- Upright wall of a humanoid robot's torso frame. It carries one shoulder.
- Heights are from the base plate's top; depths are from the shoulder axis, which lies 219 mm up.
- Base and top plates: 269 mm apart and 100 mm deep, each with two M4 screws at ±35 mm.
- Shoulder drive: 72 mm round, passing through the wall. The can round it has six M4 holes on an 86 mm circle.
- Front, at −50 mm: M3 screws for panel and cover at 11, 32, 122, 207 and 242 mm up.
- Back, at +50 mm: M3 screws at 155, 175, 227 and 257 mm up. A battery screw at 71 mm is undone at every change of pack; its M4 locking insert is 10 mm long.
- Arm cable clip: M3, 174 mm up, 37 mm back.
- Arm cable: 4 mm thick. On its way to the clip it comes out through the wall, about 149 mm up and 20 mm back.
- Shoulder load: 54 N m about its axis, and about 26 N m from an arm held out with 3 kg.
- 100 a year, for left and right.

Panels, covers and battery are all screwed to the wall's front and back edges, so the plate has to be thick enough for threads in its edge. I mill it from 8 mm 6061, 269 × 100 mm. An M4 in the edge then has 2 mm of metal on each side, and the battery insert's 4.9 mm thread has 1.55 mm.

Every edge hole lies at mid-thickness, and every hole in the face goes right through. The same piece therefore fits left and right.

A 72.1 mm bore lets the shoulder drive pass. Six M4 threads round it carry the can; at 54 N m each takes 54 / 0.043 / 6 = 209 N. Below, two windows of 72 × 66 mm save weight, and the upper one lets the arm cable out. They leave 14 mm uprights at front and back; the battery insert's hole takes the full depth of the rear one. The insert spares the aluminium thread from wear.

The part in OpenSCAD (millimetres):

```openscad
/*
Torso side. Drawn as the left one; the right one is the same piece.

x is to the robot's left, y to its back, z up from the crossing of the hip pitch axes; the base plate's top lies at z = 123.
*/

$fn = 96;

SHOULDER_X = 178;
SHOULDER_Z = 342;  // above the crossing of the hip pitch axes
PITCH = [[3, 0.5], [4, 0.7]];  // ISO metric coarse
SEAT = 0.1;  // a link's bore over its actuator
OUTPUT = 5;  // the output face
MEDIUM_D = 72;  // housing
BRIDGE_TOP = 62;
CAN_LENGTH = 48;
CAN_BOLTS = 86;
SHOULDER_FORK = 46;  // base from the roll axis
BASE_Z = BRIDGE_TOP + CAN_LENGTH + OUTPUT;
FRAME_PLATE = 8;
FRAME_X = SHOULDER_X - SHOULDER_FORK - OUTPUT - CAN_LENGTH;  // outer face of the sides
FRAME_Y = 50;
FRAME_TOP = 392;
FRAME_SCREWS = [-35, 35];
EDGE_X = FRAME_X - FRAME_PLATE / 2;  // screws in the sides' edges
CHEST_PANEL_SCREWS = [155, 245, 330];
BACK_PANEL_SCREWS = [298, 350];
SIDE_CLIP = [37, 297];  // the screw of the arm cable's clip
CHEST_SCREWS = [134, 365];
BACK_SCREWS = [278, 380];
BATTERY_HEIGHT = 142;
BATTERY_Z = BASE_Z + FRAME_PLATE;
BATTERY_MID = BATTERY_Z + BATTERY_HEIGHT / 2;
WIRE_INSERT = [4.9, 4, 10];  // DIN 8140, for the screws that are worked at each change of battery: its outer thread, its inner, length
WINDOW = [72, 66, 12];  // width, height, corner radius
EPS = 0.01;

// A hole that goes down from the origin.
module drilled(d, depth) {
    translate([0, 0, -depth])
        cylinder(d = d, h = depth + EPS);
}

// A blind thread at its major diameter, drilled three pitches deeper.
module tapped(m, depth) {
    pitch = lookup(m, PITCH);
    drilled(m, depth);
    drilled(m - pitch, depth + 3 * pitch);
}

// A place on the plate's edge that looks forward (way -1) or back (way 1).
module facing(z, way) {
    translate([EDGE_X, way * FRAME_Y, z])
        rotate([-90 * way, 0, 0])
            children();
}

module window() {
    offset(r = WINDOW[2])
        square([WINDOW[0] - 2 * WINDOW[2], WINDOW[1] - 2 * WINDOW[2]], center = true);
}

// The plate seen from its outer face: y to the right, z up.
module profile() {
    difference() {
        translate([-FRAME_Y, BATTERY_Z])
            square([2 * FRAME_Y, FRAME_TOP - BATTERY_Z]);
        for (z = [177, 252])
            translate([0, z])
                window();
        translate([0, SHOULDER_Z]) {
            circle(d = MEDIUM_D + SEAT, $fn = 192);
            for (k = [0:5])
                rotate(k * 60)
                    translate([CAN_BOLTS / 2, 0])
                        circle(d = 4);
        }
        translate(SIDE_CLIP)
            circle(d = 3);
    }
}

difference() {
    translate([FRAME_X - FRAME_PLATE, 0, 0])
        rotate([90, 0, 90])
            linear_extrude(FRAME_PLATE)
                profile();

    for (y = FRAME_SCREWS) {
        translate([EDGE_X, y, BATTERY_Z])
            rotate([180, 0, 0])
                tapped(4, 9);
        translate([EDGE_X, y, FRAME_TOP])
            tapped(4, 9);
    }
    for (z = concat(CHEST_PANEL_SCREWS, CHEST_SCREWS))
        facing(z, -1)
            tapped(3, 7.5);
    for (z = concat(BACK_PANEL_SCREWS, BACK_SCREWS))
        facing(z, 1)
            tapped(3, 8.5);

    // the battery's screw, open to the lower window
    facing(BATTERY_MID, 1) {
        drilled(WIRE_INSERT[0], WIRE_INSERT[2] + 2);
        drilled(WIRE_INSERT[0] - lookup(4, PITCH), WIRE_INSERT[2] + 4 + EPS);
    }
}
```
